Inside a car remote key sits a sealed radio module. You design its lid. x runs from the key's nose (rear negative), y from the centreline, z from the back.

Module corners, mirrored in y: (-8.8, 4.2), (-12, 7.1), (-20.2, 7.1), (-23.5, 15.3), (-32.5, 14.1), (-40.4, 6.8).

- Below: a rubber rim to be pressed down to z = 8.7 with 40 N; rubber skin up to z = 9.2.
- Rubber pads Ø3.2 rise to z = 10.1 at (-15.7, 0), (-27.2, ±9), (-36, 0).
- Above: the housing's roof at z = 12.5. Button flanges hang from it; bars 6.2 long across the pads must stop at z = 10.2, under 30 N.
- The tray has barbs 2 wide, 0.55 proud, undersides at z = 2.8, at (-15.9, ±7.1) and (-36.2, ±10.7), each between posts 5.4 apart that end at z = 8.5.

The owner opens it by fingernail to change the cell.

Four clips hold the lid to the tray's barbs, so no tool is needed inside the key. PC-ABS, injection moulded, takes their bending: each clip is 1.1 mm thick, free over 6.1 mm and lifts 0.4 mm, a strain of 1.5 x 1.1 x 0.4 / 6.1² = 1.8 %. A tab at its foot takes the fingernail.

The clips' windows are open upward, so the mould needs no slides. Their lower edges lie at z = 2.6, 0.2 mm below the barbs. Once the roof presses the lid down to its final height, the clips are unloaded.

The deck is 1 mm thick, from z = 9.2 to 10.2, and stops the buttons' bars. Its Ø4 holes clear the pads. A rim rises round it to the roof, takes the closing force and leaves the flanges room to sink.

The clips hang from lugs that lie 0.2 mm above the tray's posts. Under a hard press the lugs land there, which limits the load on the rubber.

The model, in build123d:

```python
"""Module lid."""

from math import atan2, degrees, radians, tan
from build123d import *

PLAY = 0.1
DRAFT = 0.6
INSIDE_R = 0.25
ROOF_Z = 12.5
LOCK, UNLOCK, BOOT, PANIC = (-15.7, 0), (-27.2, 9), (-27.2, -9), (-36.6, 0)
SWITCH_AT = {LOCK: LOCK, UNLOCK: UNLOCK, BOOT: BOOT, PANIC: (-36, 0)}  # the panic button's pad lies 0.6 forward of the button's middle
MODULE = [(-8.8, 4.2, 2.5), (-12, 7.1, 2.5), (-20.2, 7.1, 1.2), (-23.5, 15.3, 3), (-32.5, 14.1, 3), (-40.4, 6.8, 2.5)], [0] * 7
CASE_WALL = 1
RIM_T = 1.05
LID_Z = 8.7
DECK_Z = 9.2
PAD_HOLE_D = 4
DECK_TOP = DECK_Z + CASE_WALL
CLIP_SIDES = [(1, 0.47), (4, 0.47)]  # which side of the outline, and how far along it
CLIP_W, CLIP_T, CLIP_FOOT, CLIP_LEAD, CATCH_Z = 5.2, 1.1, 1.6, 0.3, 2.8
CLIP_WINDOW_W = 2.8
TAB = 0.5
CLIP_SLACK = 0.2  # the shell squeezes the seal so much further than the clips do, and so unloads them
GUIDE_W = 1.2
ON_BASE, ON_WALL = (Align.CENTER, Align.CENTER, Align.MIN), (Align.CENTER, Align.MIN)


def level(z):
    return Plane.XY.offset(z)


def outline(shape, inset=0):
    """A figure with bowed sides and round corners, symmetric about the key's centreline."""
    half, bows = shape
    ring, corners = half + [(x, -y, r) for x, y, r in half[::-1]], []
    for k, (x, y, r) in enumerate(ring):
        at = Vector(x, y)
        come, go = (at - Vector(ring[k - 1][:2])).normalized(), (Vector(ring[(k + 1) % len(ring)][:2]) - at).normalized()
        inward = (come + go).rotate(Axis.Z, 90) / (1 + come.dot(go))
        corners.append((at + inward * inset, r - inset if come.cross(go).Z > 0 else r + inset))
    with BuildSketch() as figure:
        with BuildLine():
            for (a, _), (b, _), bow in zip(corners[-1:] + corners, corners, bows + bows[-2:0:-1]):
                SagittaArc(a, b, -bow) if bow else Line(a, b)
        make_face()
        for at, r in corners:
            fillet(figure.vertices().sort_by_distance(at)[0], r)
    return figure.sketch


def lofted(*sections):
    """A solid through sections given as (height, outline, inset)."""
    with BuildPart() as body:
        for z, shape, inset in sections:
            with BuildSketch(level(z)):
                add(outline(shape, inset))
        loft(ruled=True)
    return body.part


def rounded(room, end, radius=INSIDE_R):
    """A room with the edges of its floor (end 0) or roof (end -1) rounded."""
    return room.fillet(radius, room.faces().sort_by(Axis.Z)[end].edges())


def module_prism(z0, z1, inset=0, draft=DRAFT):
    """The module's outline, drawn from z0 to z1 with draft."""
    return lofted((z0, MODULE, inset), (z1, MODULE, inset + abs(z1 - z0) * tan(radians(draft))))


def clip_places(z):
    """Where the four clips lie on the module's wall, each with its y axis pointing outward."""
    places = []
    for k, along in CLIP_SIDES:
        a, b = (Vector(corner[:2]) for corner in MODULE[0][k:k + 2])
        at, turn = a + (b - a) * along, degrees(atan2(a.Y - b.Y, a.X - b.X))
        places += [Location((at.X, at.Y, z), turn), Location((at.X, -at.Y, z), 180 - turn)]
    return places


def clip_window(inner=0):
    """A clip's window is open upward, so the mould needs no slides."""
    with BuildPart() as window:
        with BuildSketch(level(CATCH_Z - CLIP_SLACK)):
            with Locations((0, inner)):
                Rectangle(CLIP_WINDOW_W, 3 * CLIP_T, align=ON_WALL)
        extrude(amount=DECK_TOP, taper=-DRAFT)
    return window.part


def clip():
    """A clip hangs from a lug that overhangs the tray's posts; its bevelled foot leads it on, and a fingernail lifts it by its tab."""
    with BuildPart() as body:
        with BuildSketch(level(LID_Z)):
            with Locations((0, PLAY)):
                Rectangle(CLIP_W, CLIP_T, align=ON_WALL)
        extrude(amount=LID_Z - CLIP_FOOT, dir=(0, 0, -1), taper=DRAFT)
        chamfer(body.faces().sort_by(Axis.Z)[0].edges().sort_by(Axis.Y)[:3], CLIP_LEAD)
        with BuildSketch(level(LID_Z)):
            with Locations((0, -CASE_WALL / 2)):
                Rectangle(CLIP_W + 2 * (PLAY + GUIDE_W), CASE_WALL / 2 + PLAY + CLIP_T, align=ON_WALL)
        extrude(amount=DECK_TOP - LID_Z, taper=DRAFT)
        fillet(body.edges().filter_by_position(Axis.Z, LID_Z, LID_Z).filter_by(Axis.X).sort_by(Axis.Y)[1], INSIDE_R)
        add(clip_window(-CASE_WALL), mode=Mode.SUBTRACT)
        with Locations((0, PLAY + CLIP_T, CLIP_FOOT)):
            Box(CLIP_WINDOW_W, 2 * TAB, CATCH_Z - CLIP_SLACK - CLIP_FOOT, align=ON_BASE)
    return body.part


with BuildPart() as lid:
    with Locations(*clip_places(0)):
        add(clip())
    add(module_prism(LID_Z, ROOF_Z))  # its rim bears on the housing's roof
    add(rounded(module_prism(LID_Z, DECK_Z, CASE_WALL), -1), mode=Mode.SUBTRACT)
    add(rounded(module_prism(ROOF_Z, DECK_TOP, RIM_T), 0), mode=Mode.SUBTRACT)
    chamfer(lid.faces().sort_by(Axis.Z)[-1].edges(), INSIDE_R)
    with Locations(*[(x, y, DECK_TOP) for x, y in SWITCH_AT.values()]):
        Hole(PAD_HOLE_D / 2, CASE_WALL)

result = lid.part
```
